Background: the last intermediate gear of a boat servo, turning freely on a fixed 1.5 mm steel pin. Heights in mm; the gear below it ends at z −0.05.

Requirements:
- Driven at 9.0 mm by a pinion with 9 teeth, module 0.5, 25°, shift +0.25, z 4.0 to 6.8. Ratio 3.
- Drives, at 11.1 mm, a wheel with 27 teeth, module 0.6, 25°, shift −0.25, z −0.35 to 3.85. Ratio 2.7.
- Backlash 0.03 in both meshes.
- The driving gear's body is 9.4 across up to z 4.0. The driven gear's hub is about 7.1 across above its wheel.
- The pin's upper support comes down to z 5.7. It is 3.4 across near its end and widens to 4.3. The ceiling is at z 7.9.
- Delivers 0.144 N m for short times.
- Greased, in damp air.
- 100,000 a year.

Both meshes are given, so the work lies in fitting a 10-tooth pinion and a 27-tooth wheel between the neighbours. The pinion points down to the driven wheel, and the larger wheel passes over the driving gear's body and the driven wheel.

The pinion is 4.3 mm long and shares 3.85 mm with its mate. Its teeth carry 0.144 / 0.003 = 48 N. I estimate about 40 MPa at their roots, a short-time load for acetal that is still to be tested. Nylon would swell in damp air and close the 0.03 mm of backlash.

The wheel is 2.6 mm thick. A recess 9.4 mm wide and 1.3 mm deep in its top lets the pin's support come down inside it, and thins the middle so that the moulding cools evenly.

The bore is 1.53 mm, a greased running fit 5.45 mm long. It lies in the same mould half as both rings of teeth, so they run true to it.

The part in CadQuery (millimetres):

```python
"""Third gear."""

import math
import cadquery as cq

# module, pinion teeth, wheel teeth, profile shift (plus on the pinion, minus on the wheel), pressure angle,
# the pinion's addendum in modules, backlash; both meshes have broad roots for the stall torque, and run with little play
STAGE_3 = (0.5, 9, 27, 0.25, 25, 0.95, 0.03)
STAGE_4 = (0.6, 10, 27, 0.25, 25, 0.95, 0.03)
PIN_D = 1.5
GEAR_BORE = PIN_D + 0.03  # greased running fit
THIRD_FACE = 2.6
THIRD_H = 6.9
THIRD_RECESS_D, THIRD_RECESS = 9.4, 1.3
BORE_LEAD = 0.15
ROOT_R = 0.3


def polar(radius, angle):
    return radius * math.cos(angle), radius * math.sin(angle)


def toothed(z, module, teeth, shift, pressure_angle, addendum, backlash):
    """Outline of an involute spur gear with rounded roots, at height z; a tooth stands on +x."""
    alpha = math.radians(pressure_angle)
    pitch_r = module * teeth / 2
    base_r = pitch_r * math.cos(alpha)
    tip_r = pitch_r + module * (addendum + shift)
    root_r = pitch_r - module * (1.25 - shift)
    form_r = max(base_r, root_r + 0.3 * module)
    half_at_base = (math.pi / 2 + 2 * shift * math.tan(alpha) - backlash / 2 / module) / teeth + math.tan(alpha) - alpha
    first, last = (math.sqrt((r / base_r) ** 2 - 1) for r in (form_r, tip_r))
    rolls = [math.sqrt(first**2 + (last**2 - first**2) * k / 5) for k in range(6)]
    flank = [(base_r * math.hypot(1, t), half_at_base - t + math.atan(t)) for t in rolls]
    step = 2 * math.pi / teeth
    outline = cq.Workplane("XY", origin=(0, 0, z)).moveTo(*polar(form_r, -flank[0][1]))
    for k in range(teeth):
        rising = [polar(r, k * step - half) for r, half in flank]
        falling = [polar(r, k * step + half) for r, half in reversed(flank)]
        outline = (
            outline.spline(rising[1:], includeCurrent=True)
            .threePointArc(polar(tip_r, k * step), falling[0])
            .spline(falling[1:], includeCurrent=True)
            .threePointArc(polar(root_r, (k + 0.5) * step), polar(form_r, (k + 1) * step - flank[0][1]))
        )
    return outline.close()


def wheel(z, stage):
    module, _, teeth, shift, pressure_angle, _, backlash = stage
    return toothed(z, module, teeth, -shift, pressure_angle, 1, backlash)


def pinion(z, stage):
    module, teeth, _, shift, pressure_angle, addendum, backlash = stage
    return toothed(z, module, teeth, shift, pressure_angle, addendum, backlash)


floor_z = THIRD_H - THIRD_RECESS
recess = cq.Solid.makeCone(THIRD_RECESS_D / 2 - 0.2, THIRD_RECESS_D / 2, THIRD_RECESS, pnt=cq.Vector(0, 0, floor_z))
bore = cq.Workplane("XY").circle(GEAR_BORE / 2).extrude(THIRD_H)
lead = cq.Solid.makeCone(GEAR_BORE / 2 + BORE_LEAD, GEAR_BORE / 2, BORE_LEAD)

gear = (
    pinion(0, STAGE_4)
    .extrude(THIRD_H - THIRD_FACE)
    .union(wheel(THIRD_H - THIRD_FACE, STAGE_3).extrude(THIRD_FACE))
    .cut(cq.Workplane(obj=recess))
)
gear = gear.faces(cq.selectors.NearestToPointSelector((0, 0, floor_z))).edges().fillet(ROOT_R)
gear = gear.cut(bore).cut(cq.Workplane(obj=lead))

result = gear
```
